This short shaft takes the tool's turning motion into a robot's tilting wrist. A hypoid wheel drives it, and it drives a mitre gear. Distances run along the shaft from the mitre gears' crossing point.

- 11 to 21 mm: mitre gear, bore 12 mm with 4 mm keyway, then a 1.5 mm shim
- 22.5 to 29.5: ball bearing, bore 17
- 30 to 34: fixed web with a 21 mm hole
- 34 to 41.5: needle thrust bearing, bore 17.1, outside 30, which must be backed at 41.5
- 49.5: seat for a 0.5 mm shim and the wheel, which has an 18 mm bore and six 5.5 mm holes on a 27 mm circle
- 61 to 72.75: taper roller bearing, bore 15

The wheel leaves 59 mm free inside its rim. Peak torque is 20 N m, reversing, in oil. All seats must run true to each other. 200 a year.

The bearings and gears fix a row of diameters, so this is a stepped, turned shaft. All seats are ground in one holding, which makes them run true. C45 is enough: the 12 mm end, counted as 9.5 mm for its keyseat and less the core hole of its M5 thread, sees 20,000 / 162 = 123 MPa of torsion.

The main choice is the flange, 44 mm across and 8 mm thick, from 41.5 to 49.5 mm. One face backs the thrust bearing; the other carries the wheel, which is centred on a 17.96 mm pilot and held by six M5 screws in threads through the flange.

The mitre gear sits on 12.03 mm, a press fit that carries the torque, with a keyseat as a second hold. That end stops at 11.5 mm, half a millimetre inside the gear, so a washer under an M5 end screw clamps the gear and not the shaft.

The stretch under the thrust bearing is 16.96 mm, so its washers slide on freely.

A 17.96 mm shoulder right at the taper bearing, at 61 mm, is too low. Its 0.5 mm chamfer leaves it flat to 16.96 mm, where the bearing needs about 20; the inner ring, whose corner is rounded by 0.6 mm or more, finds a strip of 0.4 mm at most. A 20 mm collar does not pass the wheel's bore. So the shoulder lies at 56 mm, just past the wheel, which ends at 55 mm, and a hardened ring, 15.1 mm inside and 5 mm long, fills the gap to the bearing. A thin ring would dish over the low shoulder; this one is stiff. It is 17.9 mm outside, to pass between the wheel's screw heads, which leave 27 - 8.5 = 18.5 mm free, and widens to 20 mm over its last 0.6 mm, clear of the heads, which end at 60 mm. It goes on after the wheel's screws. Its ends are ground parallel, and its bore is chamfered by 0.3 mm to clear the corner that grinding leaves at the shoulder; it stands there on a flat strip of (16.96 - 15.7) / 2 = 0.63 mm. The ring is a piece of its own, which is asked of the wrist's designer; the model below is the shaft alone.

CAD program (CadQuery, mm):

```python
"""Cross shaft. z = 0 is its end at the mitre gear, 11.5 mm from the gears' crossing point."""

import math
import cadquery as cq

LEAD_IN = 0.5
PRESS, SNUG, SLIP = 0.03, 0.01, -0.04  # on the shaft: under a gear, in a bearing, in a pilot bore
SHIM_T = 0.5
PITCH = {3: 0.5, 4: 0.7, 5: 0.8, 6: 1, 8: 1.25, 10: 1.5, 12: 1.75, 16: 2}
KEYS = {4: (4, 2.5, 1.8), 5: (5, 3, 2.3), 6: (6, 3.5, 2.8), 8: (7, 4, 3.3)}  # DIN 6885, by width: height, depth in shaft, in hub

WHEEL_Y = 50
CROSS_FLANGE_Y = 41.5
MITRE_BACK = 21
MITRE_SHIM_T = 1.5
MITRE_SEAT = MITRE_BACK + MITRE_SHIM_T

CROSS_Y = 11.5
# The wheel's pilot ends at 56, just past the wheel; a hardened ring, 5 long, backs the taper bearing at 61
gear_r, gear_z = (12 + PRESS) / 2, MITRE_SEAT - CROSS_Y
bearing_r, bearing_z = (17 + SNUG) / 2, 30 - CROSS_Y
neck_r, neck_z = (17 + SLIP) / 2, CROSS_FLANGE_Y - CROSS_Y
flange_r, flange_z = 44 / 2, WHEEL_Y - SHIM_T - CROSS_Y
pilot_r, pilot_z = (18 + SLIP) / 2, 56 - CROSS_Y
end_r, end_z = (15 + SNUG) / 2, 73 - CROSS_Y

shaft = (
    cq.Workplane("XZ")
    .polyline([
        (0, 0),
        (gear_r - LEAD_IN, 0),
        (gear_r, LEAD_IN),
        (gear_r, gear_z),
        (bearing_r - LEAD_IN, gear_z),
        (bearing_r, gear_z + LEAD_IN),
        (bearing_r, bearing_z),
        (neck_r, bearing_z),
        (neck_r, neck_z),
        (flange_r, neck_z),
        (flange_r, flange_z - LEAD_IN),
        (flange_r - LEAD_IN, flange_z),
        (pilot_r, flange_z),
        (pilot_r, pilot_z - LEAD_IN),
        (pilot_r - LEAD_IN, pilot_z),
        (end_r, pilot_z),
        (end_r, end_z - LEAD_IN),
        (end_r - LEAD_IN, end_z),
        (0, end_z),
    ])
    .close()
    .revolve(360, (0, 0), (0, 1))
)

# The closed seat of a parallel key
key_width = 4
keyseat = (
    cq.Workplane("YZ", origin=(12 / 2 - KEYS[key_width][1], 0, 5))
    .slot2D(4 + key_width, key_width, 90)
    .extrude(KEYS[key_width][1] + 1)
)

# Wheel screws, M5 through the flange
wheel_screws = (
    cq.Workplane("XY", origin=(0, 0, neck_z - 2))
    .polarArray(27 / 2, 0, 360, 6)
    .circle(5 / 2)
    .extrude(flange_z - neck_z + 2)
)

# M5 in the end at the mitre gear, with its core drill's point
thread_depth = 12
drill_r = round(5 - PITCH[5] + 0.01, 1) / 2
drill_depth = thread_depth + 3 * PITCH[5]
end_screw = (
    cq.Workplane("XZ")
    .polyline([
        (0, 0),
        (5 / 2, 0),
        (5 / 2, thread_depth),
        (drill_r, thread_depth),
        (drill_r, drill_depth),
        (0, drill_depth + drill_r / math.tan(math.radians(140 / 2))),
    ])
    .close()
    .revolve(360, (0, 0), (0, 1))
)

result = shaft.cut(keyseat).cut(wheel_screws).cut(end_screw)
```
